- First stage of a small track drive: turns a motor's fast rotation into slow rotation of a plastic gear at right angles.
- The mating wheel is acetal with 28 teeth, module 0.5, 20° pressure angle, 6 mm wide. Its teeth wind to the right at 4.9°, and it turns once for 28 turns of the motor.
- Centre distance: 9.9 mm.
- Motor shaft: 2 mm, knurled near its end to 0.1 mm over size, standing 16 mm out of the motor's face. The wheel's axis crosses 13 mm from that face.
- The first 5 mm from the face belong to the motor's mount and screws.
- Duty: 7300 rpm in both directions, greased; 6 mN m at most.
- The drive must not run backward when the motor is off.
- 60,000 a year.

One turn per tooth means a single start. With module 0.5 and a 9.9 mm centre distance, the pitch diameter is 2 × 9.9 − 14 = 5.8 mm. The lead of 1.57 mm then gives the 4.9° angle, which holds against back-driving as long as friction stays above 0.08.

The threads slide on the acetal at π × 5.8 mm × 7300 rpm = 2.2 m/s. Brass C360 runs well against acetal and cuts cleanly. Bore and thread are turned in one chucking, so the thread runs true to the shaft.

The teeth touch only about 1.4 mm either side of the wheel's axis. The 10 mm length is there for the press fit, which gets about 9.5 mm of shaft. At 6 mN m the thrust is at most 2π × 6 / 1.57 = 24 N.

The thread groove is 0.04 mm wider than half the lead, as part of the backlash. Both ends are chamfered by 0.5 mm.

The model, in build123d:

```python
"""Worm. One start, right hand; the groove crosses +x at z = 0.

z = 0 is the end away from the motor, and z runs toward the motor's face; the wheel's axis crosses at z = 3.5.
"""

import math
from build123d import *

DRAFT = 1
MODULE = 0.5
PRESSURE_ANGLE = 20
WORM_D = 5.8
WORM_L = 10
WORM_LEAD = math.pi * MODULE
MOTOR_SHAFT = 2


def lean(height, degrees=DRAFT):
    return abs(height) * math.tan(math.radians(degrees))


ON_BASE = (Align.CENTER, Align.CENTER, Align.MIN)


def posts(places, d, root, tip, draft=DRAFT, mode=Mode.ADD, on=Location()):
    """Round posts or pockets, d across at the tip and wider toward the root."""
    wide = d / 2 + lean(tip - root, draft)
    with Locations(*[on * Pos(x, y, min(root, tip)) for x, y in places]):
        if draft:
            Cone(*((wide, d / 2) if tip > root else (d / 2, wide)), abs(tip - root), align=ON_BASE, mode=mode)
        else:
            Cylinder(d / 2, abs(tip - root), align=ON_BASE, mode=mode)


def holes(places, d, mouth, end, lead_in=0, on=Location()):
    """Straight holes, with a chamfer at the mouth if asked."""
    posts(places, d, mouth, end, 0, Mode.SUBTRACT, on)
    if lead_in:
        posts(places, d, mouth, mouth + math.copysign(lead_in, end - mouth), 45, Mode.SUBTRACT, on)


def polygon(points, radius=0):
    with BuildSketch(mode=Mode.PRIVATE) as sketch:
        with BuildLine():
            Polyline(*points, close=True)
        make_face()
        if radius:
            fillet(sketch.vertices(), radius)
    return sketch.sketch


WORM_GROOVE = WORM_LEAD / 2 + 0.04  # width at the pitch circle; the rest of the backlash comes off the wheel
WORM_TIP, WORM_ROOT = WORM_D / 2 + MODULE, WORM_D / 2 - 1.25 * MODULE


def groove_width(r):
    return WORM_GROOVE + 2 * (r - WORM_D / 2) * math.tan(math.radians(PRESSURE_ANGLE))


over = WORM_TIP + 0.1
with BuildPart() as turn:
    section = Plane.XZ * polygon([(WORM_ROOT, -groove_width(WORM_ROOT) / 2), (over, -groove_width(over) / 2), (over, groove_width(over) / 2), (WORM_ROOT, groove_width(WORM_ROOT) / 2)])
    with BuildLine():
        Helix(WORM_LEAD, WORM_LEAD, WORM_D / 2)
    sweep(section, is_frenet=True)
with BuildPart() as worm:
    posts([(0, 0)], 2 * WORM_TIP, 0, WORM_L, 0)
    chamfer(worm.edges().filter_by(GeomType.CIRCLE), MODULE)
    for k in range(-1, math.ceil(WORM_L / WORM_LEAD) + 1):
        add(Pos(0, 0, k * WORM_LEAD) * turn.part, mode=Mode.SUBTRACT)
    holes([(0, 0)], MOTOR_SHAFT, WORM_L, 0, 0.2)

result = worm.part
```
